A gyroplane's rotor head hangs between two upright plates that stand wider apart than the mast that carries them, so something must fill the gap on each side. The mast is a 50 mm square tube; the plates' inner faces are 35 mm from its axis. The datum lies on the mast's axis, 35 mm below its top. Four M5 bolts pass through plates and mast, 13 mm ahead and aft of the datum and 22 mm above and below it. Two M4 screw tips also poke 2 mm through each plate, 14 mm ahead and aft at the datum's height. In a 2 g pull-up with the rotor tilted 20°, each plate brings 580 N upward and 210 N aft, the latter 175 mm above the datum. In hover each plate lifts 310 N, and the rotor's drive twists the pair about the mast's axis with 61 N m, through a stiff block that joins the plates at that same height. Weight counts; 24 a year.

Mast and plate positions set the thickness: 35 − 25 = 10 mm. The rest is a flat block, so it is sawn from 10 mm flat bar of 6061-T6 and drilled in a jig.

At 50 mm it covers the mast's face, and at 60 mm it leaves 8 mm from each bolt's centre to the upper and lower edge. The aft force makes 210 × 0.175 = 37 N m, which four bolts at 25.6 mm share at 360 N each. With a quarter of the lift, a bolt sees about 500 N. Hover asks more: its 61 N m push one plate ahead and the other aft with 61 / 0.07 = 870 N. The block keeps the plates square, so half the height counts as the lever: 870 × 0.0875 = 76 N m, or 740 N a bolt. With a quarter of the push and of the lift, that makes about 970 N, or 19 MPa on the wall of a 5 × 10 mm hole. Aluminium takes that easily, and it does not creep under the bolts as a plastic pad would.

All six holes are 5.5 mm, so the M4 tips find room with the same drill. Two 18 mm holes, 11 mm above and below the centre, take out weight and leave at least 4 mm between holes.

The part in CadQuery (millimetres):

```python
"""Pylon pad, lying flat about the datum: X points aft, Y up. The lists give heights from the floor, where the datum is at 825."""

import cadquery as cq

SIDES = (-1, 1)
CLEAR = {3: 3.4, 4: 4.5, 5: 5.5, 6: 6.6, 8: 9}


def corners(a, b):
    return [(i * a, j * b) for i in SIDES for j in SIDES]


MAST = 50
FAIRING_SCREWS = [(-14, 825), (14, 825)]
PAD_T = 10
PYLON_BOLTS = [(i, 825 + j) for i, j in corners(13, 22)]

pad = (
    cq.Workplane("XY")
    .box(MAST, 60, PAD_T)
    .faces(">Z")
    .workplane(origin=(0, 0, 0))
    .pushPoints([(y, z - FAIRING_SCREWS[0][1]) for y, z in PYLON_BOLTS + FAIRING_SCREWS])
    .hole(CLEAR[5])
    .faces(">Z")
    .workplane(origin=(0, 0, 0))
    .pushPoints([(0, s * 11) for s in SIDES])
    .hole(18)
)

result = pad
```
